- A plain stretch of a drone's left wing, between the segment that carries a lift boom and the one where the aileron begins.
- It spans 435 to 505 mm from the aircraft's centre, and is glued to both neighbours. Their section: chord 210 mm, 12% thick, 4% camber, trailing edge 1 mm. The outer one's fixed part stops 154 mm behind the leading edge; behind that the aileron turns on the 8 mm tube, 0.6 mm from this piece, and must stay free of glue.
- Three carbon tubes pass through and must slide, as wing and tubes grow differently. From the leading edge and the chord plane: 4 mm across at 32, 8 up; 12 mm at 52, 8 up; 8 mm at 158, 5.5 up.
- A servo lead runs through between 80 and 115 mm behind the leading edge.
- The wing beyond it lifts about 50 N at worst; this piece passes on the twist.
- Skin up to 70 °C in the sun. Ten a year.

The tubes take the bending, so this segment has to hold the wing's shape and pass on its twist. A closed skin does both at little weight. It is sintered in PA12, 0.72 mm thick, standing on a rib so that the tube seats come out round.

A rib 0.9 mm thick closes each end and gives the glue its face. The tubes run in seats only 5 mm long at the ribs, 0.3 mm wider than the tube, so they slide.

Two upright webs at 80 and 115 mm form the lead's duct and tie the upper skin to the lower one. Each web has two windows, with a post between them. The ribs are windowed too, which saves weight, lets the lead through and lets the powder out.

The part in build123d (millimetres):

```python
"""Wing link."""

import math
from functools import cache
from itertools import pairwise
from typing import NamedTuple
from build123d import *

class Foil(NamedTuple):
    """A NACA four-digit section; thickness and camber are shares of the chord."""
    chord: float
    thick: float
    camber: float = 0.0


SKIN = 0.72                    # wings and tail
RIB = 0.9
RIB_RIM = 2.4
COLLAR, COLLAR_WALL = 5, 0.9   # length and wall of a rib's seat for a tube
WEB = 3                        # ties a seat in the tail to the skin
EDGE = 1.0                     # thickness of trailing edges
FIT = 0.3                      # a printed bore over its tube
LEAD = 0.3                     # lead-in of bores
GAP = 0.8
LIP_ANGLE = 33                 # a cove's lips end this far ahead of the hinge
WING = Foil(210, 0.12, 0.04)
WING_SEAMS = (82, 257, 435, 505, 680, 750, 926, 963)
SPAR_Y = 52
SPAR_D = 12
REAR_SPAR_Y = 158
REAR_SPAR_D = 8
NOSE_ROD_Y = 32
NOSE_ROD_D = 4
SPAR_H = 8
DUCT_Y = (80, 115)                                   # the two webs of the cable duct
DUCT_WINDOW, DUCT_POST = 40, 5                       # usual pitch of the windows in them, and what stands between
WING_WINDOWS = ((6, 26), (38, 43), (61, 77), (83, 112), (118, 150), (166, 184))    # in the ribs
LEFT = (1, 0, 0)


def surface(foil, y, side):
    """Height of the upper (1) or lower (-1) surface, or of the mean line (0), at y behind the leading edge."""
    s = y / foil.chord
    half = 5 * foil.thick * (0.2969 * math.sqrt(s) - 0.126 * s - 0.3516 * s ** 2 + 0.2843 * s ** 3 - 0.1036 * s ** 4)
    mean = foil.camber * (1 - ((s - 0.4) / (0.4 if s < 0.4 else 0.6)) ** 2)
    return foil.chord * (mean + side * half) + side * s * EDGE / 2


def slope(foil, y, side):
    return (surface(foil, y + 0.01, side) - surface(foil, y - 0.01, side)) / 0.02


def half_depth(foil, y):
    return (surface(foil, y, 1) - surface(foil, y, -1)) / 2


@cache
def airfoil(foil, inset=0.0, hinge=None):
    """The section, or what lies inset inside it; with hinge, the control surface behind it with its round nose."""
    end = foil.chord
    while inset and half_depth(foil, end) < inset + 0.4:
        end -= 0.25

    def point(y, side):
        lean = slope(foil, y, side)
        step = side * inset / math.hypot(1, lean)
        return y + lean * step, surface(foil, y, side) - step

    stations = [hinge + (end - hinge) * k / 5 for k in range(6)] if hinge else [end * (1 - math.cos(k * math.pi / 32)) for k in range(1, 17)]
    upper, lower = ([point(y, side) for y in stations] for side in (1, -1))
    if hinge:
        nose = (hinge - half_depth(foil, hinge) + inset, surface(foil, hinge, 0))
        edges = [Edge.make_spline(upper[::-1]), Edge.make_three_point_arc(upper[0], nose, lower[0]), Edge.make_spline(lower)]
    else:
        points = [*upper[::-1], (inset, 0), *lower]
        edges = [Edge.make_spline(points, parameters=list(range(len(points))))]
    return Face(Wire([*edges, Edge.make_line(lower[-1], upper[-1])]))


def cove(foil, hinge):
    """Radius of the hollow that a control surface turns in, and where its lips end."""
    radius = half_depth(foil, hinge) + GAP
    return radius, hinge - radius * math.sin(math.radians(LIP_ANGLE))


def fixed_section(foil, hinge, inset=0.0):
    """The section ahead of a control surface."""
    radius, lips = cove(foil, hinge)
    with BuildSketch() as section:
        add(airfoil(foil, inset))
        with Locations((lips - 2 * inset, 0)):
            Rectangle(foil.chord, foil.chord, align=(Align.MIN, Align.CENTER), mode=Mode.SUBTRACT)
        with Locations((hinge, surface(foil, hinge, 0))):
            Circle(radius + inset, mode=Mode.SUBTRACT)
    return section.sketch


def bands(face, spans):
    """The parts of a section that lie within the spans of its chord."""
    with BuildSketch() as parts:
        for start, end in spans:
            with Locations(((start + end) / 2, 0)):
                Rectangle(end - start, 100)
        add(face, mode=Mode.INTERSECT)
    return parts.sketch


def block(xs, ys, zs):
    (x0, x1), (y0, y1), (z0, z1) = sorted(xs), sorted(ys), sorted(zs)
    return Solid.make_box(x1 - x0, y1 - y0, z1 - z0, Plane((x0, y0, z0)))


def rod(d, start, end):
    way = Vector(end) - Vector(start)
    return Solid.make_cylinder(d / 2, way.length, Plane(start, z_dir=way))


def bore(d, start, end):
    """A hole with a lead-in at its start."""
    way = Vector(end) - Vector(start)
    return rod(d, start, end).fuse(Solid.make_cone(d / 2 + LEAD, d / 2, LEAD, Plane(start, z_dir=way)))


def about(middle, size):
    return middle - size / 2, middle + size / 2


def panel(outline, room, windows, tubes, xs, bays=1, web=0):
    """A straight segment of a flying surface from xs[0] to xs[1]: a skin, a rib at the ends of each bay, and seats for its tubes (y, h, bore).

    web: the height of the webs that tie the first tube's seats to both skins.
    """
    x0, x1 = xs
    ribs = [x0 + (x1 - x0 - RIB) * k / bays for k in range(bays + 1)]
    seats = [(x0, x0 + COLLAR), *((x - 1, x + RIB + 1) for x in ribs[1:-1]), (x1 - COLLAR, x1)]
    with BuildPart() as segment:
        extrude(Plane.YZ.offset(x0) * outline, x1 - x0, dir=LEFT)
        for start, end in pairwise(ribs):
            extrude(Plane.YZ.offset(start + RIB) * room, end - start - RIB, dir=LEFT, mode=Mode.SUBTRACT)
        add([rod(d + 2 * COLLAR_WALL, (a, y, h), (b, y, h)) for y, h, d in tubes for a, b in seats])
        if web:
            add([block(span, about(y, WEB), about(h, web)) for y, h, _ in tubes[:1] for span in seats])
        extrude(Plane.YZ.offset(x0) * windows, x1 - x0, dir=LEFT, mode=Mode.SUBTRACT)
        add([bore(d, (x, y, h), ((x0 + x1) / 2, y, h)) for y, h, d in tubes for x in xs], mode=Mode.SUBTRACT)
    return segment.part


AILERON_H = surface(WING, REAR_SPAR_Y, 0)
WING_TUBES = ((NOSE_ROD_Y, SPAR_H, NOSE_ROD_D + FIT), (SPAR_Y, SPAR_H, SPAR_D + FIT), (REAR_SPAR_Y, AILERON_H, REAR_SPAR_D + FIT))
WING_SPANS = list(pairwise(WING_SEAMS))


def duct_windows(xs, bays):
    """The windows in both webs of the duct; a post stands at each rib."""
    count = bays * max(round((xs[1] - xs[0]) / bays / DUCT_WINDOW), 1)
    pitch = (xs[1] - xs[0] - RIB) / count
    with BuildPart() as windows:
        for y in DUCT_Y:
            with BuildSketch(Plane.XZ.offset(-y)):
                with Locations(((xs[0] + xs[1]) / 2, surface(WING, y, 0))):
                    with GridLocations(pitch, 1, count, 1):
                        RectangleRounded(pitch - DUCT_POST, 2 * (half_depth(WING, y) - RIB_RIM), 4)
            extrude(amount=SKIN, both=True)
    return windows.solids()


@cache
def wing_segment(xs, aileron=False, bays=1):
    with BuildSketch() as room:
        add(fixed_section(WING, REAR_SPAR_Y, SKIN) if aileron else airfoil(WING, SKIN))
        with Locations(*[(y, 0) for y in DUCT_Y]):
            Rectangle(SKIN, WING.chord, mode=Mode.SUBTRACT)
    spans = (*WING_WINDOWS[:4], (WING_WINDOWS[4][0], REAR_SPAR_Y - 12)) if aileron else WING_WINDOWS
    outline = fixed_section(WING, REAR_SPAR_Y) if aileron else airfoil(WING)
    with BuildPart() as segment:
        add(panel(outline, room.sketch, bands(airfoil(WING, RIB_RIM), spans), WING_TUBES[:2] if aileron else WING_TUBES, xs, bays))
        add(duct_windows(xs, bays), mode=Mode.SUBTRACT)
    return segment.part


result = wing_segment(WING_SPANS[2])
```
